Design the body of six RJ45 sockets (IEC 60603-7, latch down, 15.24 mm pitch) between a rack panel's circuit board and steel frame. From the board's face, the frame's back is at 12.9 mm, the bezel's front at 16.6; the frame's window is 96.8 x 21.2 mm with a 3.8 mm notch at top centre and 6.6 mm half rounds in its ends for the bosses, the bezel's opening 90.6 x 17 mm. Screw bosses of 6.1 mm run back almost to the board at ±48.5 mm, and the board has 2.6 mm holes at ±30.48 mm. Each port takes, from the board's side, an insert 11.7 mm wide and 15.8 long, 5.4 to 7.3 mm above the middle, whose foot, 9.4 wide and 3.6 deep, reaches 9.0; its eight spring arms are 0.48 mm wide at 1.02 mm pitch. Cords pull with 75 N, and punch-down blows of 150 N hit the board 13.3 mm off the middle. Flame class V0; 200,000 a year.

Glass-filled PBT, V0, is stiff enough for thin struts and is moulded in one piece. The mouths are 11.9 x 6.8 mm at the plug's stop, 8.6 mm deep. Under each, two catches 2.4 mm thick hold the latch: 75 / (2 × 2.4 × 2.6) = 6 MPa. They are cored from the rear, without slides.

Seven struts, 29 mm high, run from board to frame beside the ports and reach past both rows where the blows fall. The middle one has the smallest seat, 1.8 mm beyond the notch; alone it would bear 150 / (1.8 × 1.2) = 69 MPa. Sleeves round the bosses take the screws' clamping force.

A comb with 0.6 mm slots keeps the spring arms apart, and its gabled teeth lead them in. Pockets beside the latch chambers keep the walls even. Two 2.4 mm pegs pass through the board and are staked hot to 4.6 mm heads. A lug 1 mm wide enters the window's notch, so the housing fits one way up only.

CAD program (FreeCAD, mm):

```python
"""Jack housing. Six RJ45 jacks in one moulding; z = 0 stands on the board."""

import FreeCAD as App
import Part
from FreeCAD import Vector
from math import cos, radians, sin, tan

DRAFT = 0.5  # of the mouldings' tall walls
FIT, SLIP = 0.2, 0.1  # play a side between large pieces, and round small ones
SCREW_PITCH = 97
WINDOW = (SCREW_PITCH, 21.4)
BOARD_T = 1.6
BOARD_BACK = 14.5  # the board's rear face, from the back of the frame
BOARD_FRONT = BOARD_BACK - BOARD_T
PORTS, PORT_PITCH = 6, 15.24
JACK, JACK_H = (90.2, 16.6), 17
MOUTH, MOUTH_TOP = (11.9, 6.8), 4.2
NOSE_SLOT, LATCH_SLOT = (6.3, 1.6), (4.06, 4.2)  # width, depth under the mouth
PINS, PIN_PITCH, CATCH, PLUG_DEPTH = 8, 1.02, 2.4, 8.6
JACK_WALL, BACK_WALL, NOSE_RISE = 1.3, 1.5, 3
COMB_SLOT, COMB_H, COMB_LEAD, COMB_LAND = 0.6, 0.95, 0.35, 0.1  # gabled teeth lead the springs in
PEG_D, PEG_L, PEG_LEAD, PEG_PITCH = 2.4, 5.2, 0.4, 4 * PORT_PITCH  # as moulded
STAKE_D, STAKE_H = 4.6, 1  # the pegs' heads, staked hot behind the board
STRUT = (1.2, 29)  # a strut each side of each port stands on the frame and carries both terminal rows
SLEEVE_D, SLEEVE_BORE = (9, 8.7), (6.4, 6.7)  # round the bosses, from board to frame: they bear the screws' force
END_RIB, END_RIB_PITCH = (7, 1.2), 18.4  # above and below each sleeve, from board to frame
KEY_H = 1.2  # a lug keys the housing to the frame
MOUTH_FLOOR = MOUTH_TOP - MOUTH[1]
LATCH_FLOOR = MOUTH_FLOOR - LATCH_SLOT[1]
STOP_Z = JACK_H - PLUG_DEPTH
SPRING_T = 0.45
SPRING_R = 0.9
LEG_Y = 6.7
ARM_L, ARM_ANGLE = (1.55, 5.15), (5, 20)  # from nose to knee, and from knee to tip
NOSE_Y = LEG_Y - SPRING_T / 2 - SPRING_R  # centre of the nose's bend
COMB_FLOOR = (NOSE_Y - SPRING_T * cos(radians(ARM_ANGLE[0])) - SPRING_R * (2 * cos(radians(ARM_ANGLE[0])) - cos(radians(ARM_ANGLE[1])))
              - sum(length * sin(radians(angle)) for length, angle in zip(ARM_L, ARM_ANGLE)))
HOLDER_W, HOLDER_L, HOLDER_Y, ROOF_Y = 11.7, 15.8, 5.4, 7.3  # its two rails lie against the housing's roof
FOOT, SPRING_WAY = (9.4, 3.6, 3.6), 8.8  # the foot grips the springs, which stand free between the rails


def row(count, pitch):
    """Evenly spaced places about zero."""
    return [(i - (count - 1) / 2) * pitch for i in range(count)]


def mirrored(half):
    """A closed outline from its right half."""
    return [*half, *[(-x, y) for x, y in reversed(half) if x], half[0]]


PORT_X = row(PORTS, PORT_PITCH)
PIN_X = row(PINS, PIN_PITCH)
PEG_X = row(2, PEG_PITCH)


def drafted(width, y0, y1, tip, root, xs=(0,)):
    """Rectangular prisms at xs, true to size at z = tip and widening by the draft toward z = root."""
    grow = abs(tip - root) * tan(radians(DRAFT))
    (low, a), (high, b) = sorted([(tip, 0), (root, grow)])
    prisms = []
    for x in xs:
        x0, x1 = x - width / 2, x + width / 2
        # the wedge tapers along y, so it is drawn lying down and then stood up
        wedge = Part.makeWedge(x0 - a, low, -y1 - a, -y1 - b, x0 - b, x1 + a, high, -y0 + a, -y0 + b, x1 + b)
        prisms.append(wedge.rotated(Vector(0, 0, 0), Vector(1, 0, 0), 90))
    return prisms


def centred(width, height, tip, root, xs=(0,)):
    """The same, centred on y = 0."""
    return drafted(width, -height / 2, height / 2, tip, root, xs)


def cones(diameters):
    """Cones round both screws, from board to frame."""
    cone = Part.makeCone(diameters[0] / 2, diameters[1] / 2, BOARD_FRONT, Vector(-SCREW_PITCH / 2, 0, 0))
    return [cone, cone.rotated(Vector(0, 0, 0), Vector(0, 0, 1), 180)]


def plug_rooms():
    """What the jack housing has hollow from the front: the six keyed mouths."""
    rooms = drafted(MOUTH[0], MOUTH_FLOOR, MOUTH_TOP, STOP_Z, JACK_H, PORT_X)
    for width, depth in (NOSE_SLOT, LATCH_SLOT):
        rooms += drafted(width, MOUTH_FLOOR - depth, 0, JACK_H - CATCH, JACK_H, PORT_X)
    return rooms[0].multiFuse(rooms[1:])


def rear_rooms():
    """What the jack housing has hollow from the board's side."""
    comb_top, slot_l = COMB_FLOOR + COMB_H + COMB_LEAD, HOLDER_L + FIT
    tooth = mirrored([(COMB_SLOT / 2, 0), (COMB_SLOT / 2, COMB_H), ((PIN_PITCH - COMB_LAND) / 2, COMB_H + COMB_LEAD)])
    comb = []
    for pin_x in PIN_X:
        outline = Part.makePolygon([Vector(pin_x + x, COMB_FLOOR + y, STOP_Z - BACK_WALL) for x, y in tooth])
        comb.append(Part.Face(outline).extrude(Vector(0, 0, BACK_WALL)))
    parts = (
        drafted(MOUTH[0], MOUTH_FLOOR, MOUTH_TOP, STOP_Z - BACK_WALL, 0)  # behind the plug's stop
        + drafted(NOSE_SLOT[0], LATCH_FLOOR, MOUTH_FLOOR + NOSE_RISE, JACK_H - CATCH, 0)  # latch chamber, up to the catches
        + drafted(SPRING_WAY, comb_top, HOLDER_Y, slot_l, 0)  # the springs' way into the mouth
        + drafted(HOLDER_W + 2 * SLIP, HOLDER_Y - SLIP, ROOF_Y, slot_l, 0)  # the holder's slot
        + drafted(FOOT[0] + 2 * SLIP, LEG_Y, HOLDER_Y + FOOT[1], FOOT[2] + SLIP, 0)  # the notch for its foot
        + comb
    )
    port = parts[0].multiFuse(parts[1:])
    near, end = NOSE_SLOT[0] / 2 + JACK_WALL, JACK[0] / 2 + SLIP - PORT_X[-1]  # pockets keep the walls even beside the latch chambers
    rooms = [port.translated(Vector(x, 0, 0)) for x in PORT_X]
    for width, xs in ((PORT_PITCH - 2 * near, row(PORTS - 1, PORT_PITCH)), (end - near, row(2, 2 * PORT_X[-1] + near + end))):
        rooms += drafted(width, LATCH_FLOOR, MOUTH_FLOOR - JACK_WALL, JACK_H - BACK_WALL, 0, xs)
    return Part.makeCompound(rooms)


staked = True

peg_l = BOARD_T + STAKE_H if staked else PEG_L
jack = centred(*JACK, JACK_H, 0)[0]
additions = centred(*STRUT, BOARD_FRONT, 0, row(PORTS + 1, PORT_PITCH))
for y in row(2, END_RIB_PITCH):
    additions += drafted(END_RIB[0], y - END_RIB[1] / 2, y + END_RIB[1] / 2, BOARD_FRONT, 0, row(2, PORTS * PORT_PITCH + END_RIB[0]))
additions += drafted(STRUT[0] - FIT, WINDOW[1] / 2, WINDOW[1] / 2 + KEY_H, BOARD_FRONT + KEY_H, BOARD_FRONT)  # key lug
additions += cones(SLEEVE_D)

for x in PEG_X:
    foot = Vector(x, 0, -peg_l)
    peg = Part.makeCylinder(PEG_D / 2, peg_l, foot)
    if staked:
        peg = peg.fuse(Part.makeCylinder(STAKE_D / 2, STAKE_H, foot)).removeSplitter()
    rim = [edge for edge in peg.Edges if edge.BoundBox.ZMax < -peg_l + 0.01]
    additions.append(peg.makeChamfer(PEG_LEAD, rim))

housing = jack.multiFuse(additions).removeSplitter()
for bore in cones(SLEEVE_BORE):
    housing = housing.cut(bore)

result = housing.cut(plug_rooms()).cut(rear_rooms()).removeSplitter()
Part.show(result)
```
